Four of these hang under the lifting frame of a warehouse robot, and each takes the top end of a pair of push links. 2,000 a year.

The frame is a steel plate, 11 mm thick once its top has been milled flat for a slewing ring. Take its underside as datum. The links' pin is 20 mm thick and its axis lies 28 mm below. It runs in a bought lined bush, 20 × 23 × 15 mm. The two links leave a gap of 16 mm between them, and swing by about 8 degrees. In that same gap moves the lever that carries the links' lower ends: with the lift down, its sloping upper edge comes within 20.7 mm of the pin's axis.

With an off-centre load one lug is pushed up with 8 kN, and the opposite one may be pulled down with 3 kN. You may cut the frame plate to locate the lug, but nothing may stand proud under the ring.

A gap of 16 mm and a 15 mm bush settle the thickness: 15 mm plate, with 0.5 mm free on each side. It is laser cut from S355 and welded to the frame.

The eye has a radius of 18 mm round a 23 mm bore. With the lift down, that stays 20.7 − 18 = 2.7 mm clear of the lever's edge, so the eye must not grow. The pull of 3 kN crosses (36 − 23) × 15 = 195 mm², which is 15 MPa. The bush sees 8,000 / (20 × 15) = 27 MPa.

Above the eye the lug keeps its 36 mm width up to the plate. There a 20 mm tab goes on into a slot in the frame. The tab locates the lug for welding, and the two shoulders beside it take the push: 8,000 / (16 × 15) = 33 MPa, even without help from the weld. The tab ends 3 mm below the milled top, so the cutter and the ring never meet it.

The bore is reamed after welding, in line with its neighbour, because welding pulls the lugs.

The part in CadQuery (millimetres):

```python
"""Frame lug.

The origin lies on the pin's axis, in one face of the plate. y points up: the frame's underside is at y = 28.
"""

import cadquery as cq

PIN_SEAT = 23
PLATE_T = 15
STROKE = 60
LEVER_Z = 135
LINK_L = 46
EYE_R = 18
FRAME_TOP = 190
FRAME_PLATE = 12
FRAME_T = FRAME_PLATE - 1  # its top is milled flat for the slewing ring after welding
FRAME_Z = FRAME_TOP - FRAME_T

TIP_Z = LEVER_Z - STROKE / 2  # the levers' lifting pins, lowered
LUG_PIN_Z = TIP_Z + LINK_L
LUG_TAB = 20

top = FRAME_Z - LUG_PIN_Z
tab_top = top + FRAME_T - 3

result = (
    cq.Workplane("XY")
    .moveTo(-EYE_R, 0)
    .threePointArc((0, -EYE_R), (EYE_R, 0))
    .lineTo(EYE_R, top)
    .lineTo(LUG_TAB / 2, top)
    .lineTo(LUG_TAB / 2, tab_top)
    .lineTo(-LUG_TAB / 2, tab_top)
    .lineTo(-LUG_TAB / 2, top)
    .lineTo(-EYE_R, top)
    .close()
    .moveTo(0, 0)
    .circle(PIN_SEAT / 2)
    .extrude(PLATE_T)
)
```
